An equipment case on a vehicle deck stands on four rubber dampers. Its base is a 2 mm aluminium plate that sags between them, and the gap below looks untidy. Two of these parts together form a skirt under the plate's edge, which stiffens it and hides the dampers.

- Plate: 332 mm across, 376 mm long, corners cut by 28 mm each way. Its underside is 30 mm above the deck.
- The skirt's outside is flush with the plate's edge. The two halves meet in the middle of the front and rear edges.
- Dampers: 25 mm diameter, centred 120 mm either side of the middle and at least 50 mm inside the front and rear edges.
- Leave at least 5 mm above the deck for damper travel and 4 mm leads.
- Outdoors; painted with the case. 10 a year.

Depth is what stiffens a thin plate. Of the 30 mm below it I use 24 mm, which leaves 6 mm for the leads and the dampers' travel. In bending along the case, the two long sides of the skirt alone have 2 × 2 × 24³ / 12 = 4,600 mm⁴, against 220 mm⁴ for the flat plate.

Each half is one strip of 2 mm 5052-H32, the same thickness as the plate, so both sides of the weld heat alike. Four 45 degree bends take it round two cut corners. Inside radii are 2 mm, one sheet thickness. The halves are identical: the second is the first turned round, and only two upright seams need welding.

A whole ring from one strip would close on itself in the press brake. The strip is laser cut and bent, then powder coated after welding.

The model, in FreeCAD:

```python
"""Base wall."""

import math
import FreeCAD as App
import Part
from FreeCAD import Vector

sheet_t = 2  # all bent sheet, inner radius one thickness
base = (332, 376, 26)
base_corner = 28

base_wall_h = base[2] - sheet_t


def half_octagon(size, corner, inset):
    """The right half of a case's outline, from the rear to the front."""
    x, y, cut = size[0] / 2 - inset, size[1] / 2 - inset, corner - inset * (2 - math.sqrt(2))
    return [(0, -y), (x - cut, -y), (x, cut - y), (x, y - cut), (x - cut, y), (0, y)]


def rounded_prism(line, radius, height):
    """A prism on a half outline, its four bends rounded."""
    points = [Vector(x, y, 0) for x, y in line]
    face = Part.Face(Part.makePolygon(points + [points[0]]))
    prism = face.extrude(Vector(0, 0, height))
    bends = [
        e for e in prism.Edges
        if abs(e.CenterOfMass.z - height / 2) < 0.001 and e.CenterOfMass.x > 1
    ]
    return prism.makeFillet(radius, bends)


size = base
corner = base_corner
height = base_wall_h

outside = rounded_prism(half_octagon(size, corner, 0), 2 * sheet_t, height)
inside = rounded_prism(half_octagon(size, corner, sheet_t), sheet_t, height)

result = outside.cut(inside)
Part.show(result)
```
